We need 20,000 a year of the tube that carries a 10 µL pipette's nozzle and leads air to it, and that can back up by 4 mm against a spring and takes 8.5 N as a tip is seated. Measured forward from the rear face of a fixed bracket, it goes in from behind through a 3.1 mm guide bore, from 1.8 to 41.3 mm; the spring pushes on a DIN 6799 clip of size 2.3 at 52.8, and the nozzle has an M3 × 0.5 thread from 75.8 to 82.3, a 3.4 mm bore behind it for an O-ring of 0.8 mm cord, and a conical seat at 84.8. A 1 mm stop plate with a 3.1 mm hole rests behind the bracket, where a 0.8 mm air capillary also joins; the enclosed air should be little, as it stretches under the liquid's weight, and rooms may be damp.

Everything ahead of the stop plate has to pass the 3.1 mm guide, so the tube is 3.0 mm outside all along and each feature is cut into it. The thread is M3, the clip sits in a 2.3 mm groove, and the O-ring in one of 2.2 mm. That leaves 0.6 mm for a 0.8 mm cord, a squeeze of 25%.

The bore is 0.5 mm. Over 83 mm it holds 0.196 × 83 = 16 µL of air; a 1 mm bore would hold 65 µL. A hole that fine and long is hardly drillable, so I start from thick-walled capillary and turn only the outside and the ends.

At the rear the bore is opened to 0.9 mm, 3 mm deep, to take the air capillary. Stainless steel 316 does not rust in damp rooms, and capillary and stop plate can be silver-soldered to it.

The weakest section is at the O-ring's groove, where 8.5 N on 3.6 mm² is only 2.4 N/mm².

The part in build123d (millimetres):

```python
"""Extension tube. z runs forward along its axis; the bracket's rear face, the brief's datum, lies at z = -31.3."""

from build123d import *

PIPE_HOLE = 0.9
AIR_BORE = 0.5
RETREAT = 4
GUIDE_END = 17.5
TUBE_D, TUBE_BACK, TUBE_END, TUBE_THREAD = 3, -32.8, 53.5, (44.5, 51)
RING_D = 2.2
RING_W = 1.3
RING_S = TUBE_THREAD[0] - RING_W
GROOVE_D, GROOVE_W, GROOVE_S = 2.3, 0.65, GUIDE_END + RETREAT  # DIN 6799 2.3
ELBOW_SEAT = 3


def turned(*profile):
    """A solid of revolution about z from (radius, z) corners."""
    return Solid.revolve(Face(Wire.make_polygon([(r, 0, z) for r, z in profile])), 360, Axis.Z)


r, nose, seat = TUBE_D / 2, TUBE_THREAD[1], TUBE_BACK + ELBOW_SEAT
corners = [p for s, d, w in ((GROOVE_S, GROOVE_D, GROOVE_W), (RING_S, RING_D, RING_W)) for p in ((r, s), (d / 2, s), (d / 2, s + w), (r, s + w))]

result = turned((PIPE_HOLE / 2, TUBE_BACK), (r - 0.2, TUBE_BACK), (r, TUBE_BACK + 0.2), *corners, (r, nose - 0.3), (r - 0.3, nose), (r - 0.3, TUBE_END - 0.2),
              (r - 0.5, TUBE_END), (AIR_BORE / 2, TUBE_END), (AIR_BORE / 2, seat), (PIPE_HOLE / 2, seat))
```
